- Stops the piston of an air cylinder at the end of its stroke; one on each side, so 40,000 a year.
- Sits on the piston's flat face, the datum, around a hub 1.6 mm high: a neck of 11 mm, 0.9 mm long, then a head of 12 mm.
- Must go on by hand and stay on through every stroke.
- Lands on a flat metal face, 10.6 to 18 mm across, in a 20 mm bore.
- Worst blow: 0.5 J with 314 N of air force behind it. The hub must not touch the metal.
- When the piston starts back, air must get at its whole face at once.
- No more than 3.5 mm of length; -10 to 60 °C, in grease.

The bumper has to snap on, take half a joule and let air past, all in about 3 mm. I mould it in TPU of 92 Shore A, parted at its back.

It is a ring 18 mm outside, 12.2 mm inside and 3 mm thick, so it stands 1.4 mm above the hub. I estimate 1.4 kN/mm; the worst blow then squeezes it 1.1 mm and leaves 0.3 mm before the hub touches. That stiffness is to be tested.

At the back a lip, 0.8 mm thick with an 11 mm bore, stretches over the hub's 12 mm head and closes into the neck.

Four grooves, 1.5 mm wide and 0.5 mm deep, cross the front face. At rest, 314 N squeezes the ring only about 0.2 mm, so they stay open for the air.

The model, in CadQuery:

```python
"""Bumper. Its back lies on the piston at z = 0; the vents let air under its face at the end of the stroke."""

import cadquery as cq

BREAK = 0.3
HUB_NECK_D = 11
BUMPER_D, BUMPER_T, BUMPER_LIP, BUMPER_BORE, VENT_W, VENT_DEPTH, VENTS = 18, 3, 0.8, 12.2, 1.5, 0.5, 4

bumper = (
    cq.Workplane("XY")
    .circle(BUMPER_D / 2)
    .extrude(BUMPER_T)
    .faces(">Z")
    .edges()
    .fillet(BREAK)
    .faces(">Z")
    .workplane()
    .cboreHole(HUB_NECK_D, BUMPER_BORE, BUMPER_T - BUMPER_LIP)
)

vents = (
    cq.Workplane("XY", origin=(0, 0, BUMPER_T))
    .polarArray(BUMPER_D / 2, 0, 360, VENTS)
    .rect(BUMPER_D / 2, VENT_W)
    .extrude(-VENT_DEPTH)
)

result = bumper.cut(vents)
```
